Design the fixed axle for the wheel at the end of a track's ground run. All distances run outward from the track frame's outer face.

- The frame is 8 mm plate with a 24.2 mm hole. The joint is permanent. A 12 mm rib, 23 mm deep, runs from the axle up the frame and is welded to both.
- The wheel's hub occupies 25 to 159. Its bearings are 25 x 42 x 9 from 28 to 37, and 20 x 42 x 12 from 147 to 159.
- A loose ring fills 25 to 28. Its bore is relieved for a 2 mm radius.
- A guard plate with a 24 mm hole lies at 165 to 167. A washer of 21 mm bore covers it to 170 and must be kept on.
- Worst load: 5.3 kN across the axle at 92, from peak track pull plus half the laden weight on a kerb.
- The wheel must come off with hand tools, in mud.
- 600 a year.

The critical section is where the wheel's inner end meets the axle, 67 mm from the load: 5.3 kN x 67 mm = 355 N m. On the 25 mm seat that is 232 MPa. The 2 mm fillet raises it about 1.8 times, to 420 MPa. Tempered 42CrMo4 of this size yields at about 750. A 20 mm seat there would see about 815 MPa at the same fillet, so only the outboard end is 20 mm.

Turned from bar, the axle starts with a 36 mm collar that stands on the frame and spreads the weld. A 4 mm fillet weld runs round the collar. A 24 mm spigot enters the plate by 5 mm and leaves 3 mm for a plug weld behind. This steel has to be preheated for every weld.

A circlip groove, 19 mm in diameter, holds the wheel with 0.2 mm of play. The tip runs on to 187 mm, with a 4 mm cross hole at 173 for a split pin outside the washer. A centre hole in the tip supports it in the lathe.

The part in build123d (millimetres):

```python
"""End axle. It lies along z, with z = 0 on the track frame's outer face.

HULL_X, TRACK_X, FRAME_X, SHAFT_END and SPLIT_PIN_X are measured along x from the machine's middle.
"""

import math
from build123d import *

HULL_X = 300
TRACK_X = 400
HUB_L = 134
WHEEL_BEARING = (20, 42, 12)
AXLE_D = 19.98
SHOULDER_D = 25
END_FOOT = (36, 25)  # diameter and length of the collar by which the axle is welded on
STOUT_D = 24.98
STOUT_FILLET = 2
STOUT_SPIGOT_D = 24
CLIP_PLAY, CLIP_GROOVE = 0.2, (19, 1.3)  # DIN 471: diameter and width
SHAFT_END = 495
SPLIT_PIN_X = 481
SPLIT_PIN_D = 4
FRAME_T = 8
FRAME_X = HULL_X + FRAME_T
Y = Vector(0, 1, 0)
BASE = (Align.CENTER, Align.CENTER, Align.MIN)
CUT = Mode.SUBTRACT


def outline(points, plane=Plane.XY):
    """A closed sketch through corners (u, v), or (u, v, radius) where they are rounded."""
    corners, ends = [Vector(p[0], p[1]) for p in points], []
    with BuildSketch(plane) as sketch:
        with BuildLine():
            for k, (point, corner) in enumerate(zip(points, corners)):
                back, on = (corners[k - 1] - corner).normalized(), (corners[(k + 1) % len(corners)] - corner).normalized()
                leg = point[2] / math.tan(math.acos(back.dot(on)) / 2) if len(point) > 2 else 0
                ends.append((corner + back * leg, corner + on * leg))
                if leg:
                    TangentArc(*ends[-1], tangent=-back)
            for (_, start), (end, _) in zip(ends, ends[1:] + ends[:1]):
                if (end - start).length > 1e-6:
                    Line(start, end)
        make_face()
    return sketch.sketch


def turned(outside, inside=(), start=0, edge=0.5):
    """The half section of a round piece from (diameter, end) steps along z, with its outer edges and mouths chamfered."""
    def run(steps):
        starts = [start] + [end for _, end in steps]
        return [Vector(d / 2, z) for (d, end), begin in zip(steps, starts) for z in (begin, end)]
    corners, points = run(outside) + run(inside or [(0, outside[-1][1])])[::-1], []
    for before, corner, after in zip(corners[-1:] + corners, corners, corners[1:] + corners[:1]):
        a, b = before - corner, after - corner
        broken = edge and corner.X > 0 and b.cross(a).Z > 0 and min(a.length, b.length) > 2.5 * edge
        points += [corner + a.normalized() * edge, corner + b.normalized() * edge] if broken else [corner]
    return outline([(p.X, p.Y) for p in points], Plane.XZ)


def drill(d, depth, way, *points):
    """Round holes from each point along way."""
    with Locations(*[Plane(p, z_dir=way).location for p in points]):
        Cylinder(d / 2, depth, align=BASE, mode=CUT)


def axle(seat, spigot, end, stout=False):
    """A wheel's axle on a plate whose face is at x = seat: spigot (diameter, length), shoulder, bearing seats, circlip groove (DIN 471), centre hole."""
    inner, outer = TRACK_X - HUB_L / 2 - seat, TRACK_X + HUB_L / 2 - seat
    root = [(END_FOOT[0], inner), (STOUT_D, outer - WHEEL_BEARING[2] - 3)] if stout else [(SHOULDER_D, inner)]
    with BuildPart() as part:
        revolve(turned([(spigot[0], 0), *root, (AXLE_D, outer + CLIP_PLAY), (CLIP_GROOVE[0], outer + CLIP_PLAY + CLIP_GROOVE[1]), (AXLE_D, end - seat)], start=-spigot[1]))
        if stout:
            fillet(part.edges().filter_by(GeomType.CIRCLE).filter_by_position(Axis.Z, inner - 0.1, inner + 0.1).sort_by(SortBy.RADIUS)[0], STOUT_FILLET)
        centre_hole(end - seat)
    return part.part


def centre_hole(top):
    with Locations((0, 0, top - 6)):
        Cone(0, 6 * math.tan(math.radians(30)), 6, align=BASE, mode=CUT)


with BuildPart() as part:
    add(axle(FRAME_X, (STOUT_SPIGOT_D, FRAME_T - 3), SHAFT_END, True))
    drill(SPLIT_PIN_D, AXLE_D + 2, -Y, (0, AXLE_D / 2 + 1, SPLIT_PIN_X - FRAME_X))

result = part.part
```
